Motors leave the works without a power cable, and the open connector must be kept free of dust and knocks until the machine builder plugs one in. Please design the cover.

The connector ends in an M23 × 1 outside thread, 17 mm long, which stands out from a barrel 28 mm in diameter. Its pins end inside the mouth. Take the thread's tip as the datum; the barrel's shoulder is 17 mm behind it.

The cover goes on with a push, by hand, without turning. It must stay on in transport and come off with oily or gloved fingers, without a tool. It carries no other load and sees only workshop and transport temperatures. It is usually thrown away, so it should cost next to nothing at 20,000 a year.

A throwaway cover that must stretch over a thread suits LDPE, moulded in one shot.

The bore is 22.76 mm at its deep end, 0.24 mm under the thread. That stretches the plastic by about 1%, enough to hold by friction. Toward the mouth the bore widens past 23 mm, so only about the first 8 mm of thread is gripped. The cap starts easily and tightens at the end of the push. The mouth is flared as a lead-in.

The closed end is 2.2 to 3 mm thick and stops on the thread's tip. The skirt then ends 0.4 mm short of the barrel's shoulder, so the two never meet. Its outside is 28 mm there, flush with the barrel.

For the fingers, a 29.5 mm rim runs round the closed end, with 18 small flutes and six broad scallops. The mould parts behind this rim, where the edge hides the seam and the skirt draws freely the other way.

The model, in CadQuery:

```python
"""Power cap. z = 0 is its closed face; it grips the connector's M23 thread."""

import cadquery as cq

BARREL_D = 28
THREAD_D = 23
THREAD_LENGTH = 17
CAP_LENGTH, CAP_RIM_D, CAP_RIM, CAP_FLUTES, CAP_SCALLOPS = 20, 29.5, 4.5, 24, 6


r, rim, floor, grip = BARREL_D / 2, CAP_RIM_D / 2, CAP_LENGTH - THREAD_LENGTH, THREAD_D / 2 - 0.12
cap = (
    cq.Workplane("XZ")
    .polyline([(0, 0.6), (5, 0.6), (5.3, 0.1), (6.2, 0.1), (6.5, 0.8), (11, 0.8), (11.6, 0), (rim - 0.15, 0), (rim, CAP_RIM),
               (r + 0.25, CAP_RIM), (r, CAP_LENGTH - 0.4), (grip + 0.8, CAP_LENGTH - 0.4), (grip + 0.3, CAP_LENGTH - 1.4),
               (grip, floor + 3), (grip, floor), (0, floor)])
    .close()
    .revolve(360, (0, 0, 0), (0, 1, 0))
    .faces("<Z").edges(cq.selectors.RadiusNthSelector(-1)).fillet(0.6)
)
flutes = cq.Workplane("XY").polarArray(rim + 0.7, 7.5, 360, CAP_FLUTES).circle(2.4 / 2).extrude(CAP_RIM, taper=2)
scallops = cq.Workplane("XY").polarArray(rim + 8.2, 7.5, 360, CAP_SCALLOPS).circle(18 / 2).extrude(CAP_RIM, taper=5)

result = cap.cut(flutes).cut(scallops)
```
